Two light-beam heads, one with an emitter and one with a receiver, each need a holder for the optical can. The can is metal, 5 mm across and 10 mm long, and is electrically live. The head is earthed aluminium, so the two must never touch.

The head offers a 7 mm bore, 10 mm deep. Below its floor a 5.1 mm hole continues for the can's two leads, which have thin insulating sleeves of their own. An M2.5 set screw comes in from the side, 3 mm above the floor, and may press on your part but not on the can. The can must keep its direction, because the beam is aimed once, and it should be replaceable. Clean room, negligible load. At two per unit, that makes 120 a year.

An insulating sleeve between can and head does the whole job. I turn it from acetal bar, which insulates and has enough give for a light press fit.

The outside is 6.9 mm, a slide fit in the 7 mm seat, and the set screw holds it there. The bore is 4.9 mm, so the 5 mm can presses in with 0.1 mm of grip and keeps its aim. That leaves a 1 mm wall between the screw's tip and the live can.

At the bottom, a lip 1.5 mm high narrows the bore to 4 mm. Without it the can could slip into the head's 5.1 mm hole and touch metal. The leads still pass through. The lip also sets the can's depth: its lens stands 1.5 mm out of the 10 mm sleeve.

A 0.3 mm lead-in at the mouth starts the can straight.

The part in build123d (millimetres):

```python
"""Optic sleeve."""

from build123d import *

LEAD_IN = 0.4
SLEEVE_EDGE = 0.3
OPTIC_D = 5
OPTIC_SEAT, OPTIC_LIP, OPTIC_GRIP, OPTIC_PLAY = (7, 10), (4, 1.5), 0.1, 0.1  # seat in the head: diameter, depth; the sleeve's lip: bore, height


def rod(d, z0, z1, places=((0, 0, 0),), mode=Mode.ADD):
    """A cylinder from z0 to z1 along the z of each place."""
    with Locations(*places), Locations((0, 0, (z0 + z1) / 2)):
        Cylinder(d / 2, abs(z1 - z0), mode=mode)


def bore(d, z0, z1, places=((0, 0, 0),)):
    rod(d, z0, z1, places, Mode.SUBTRACT)


def lead_in(d, places, size=LEAD_IN):
    """The chamfer at the mouth of a bore."""
    with Locations(*places), Locations((0, 0, -size / 2)):
        Cone(d / 2, d / 2 + size, size, mode=Mode.SUBTRACT)


(d, high), (hole, lip) = OPTIC_SEAT, OPTIC_LIP
with BuildPart() as bush:
    rod(d - OPTIC_PLAY, 0, high)
    chamfer(bush.edges().group_by(Axis.Z)[0], SLEEVE_EDGE)
    bore(hole, 0, high)
    bore(OPTIC_D - OPTIC_GRIP, lip, high)
    lead_in(OPTIC_D - OPTIC_GRIP, [(0, 0, high)], SLEEVE_EDGE)

result = bush.part
```
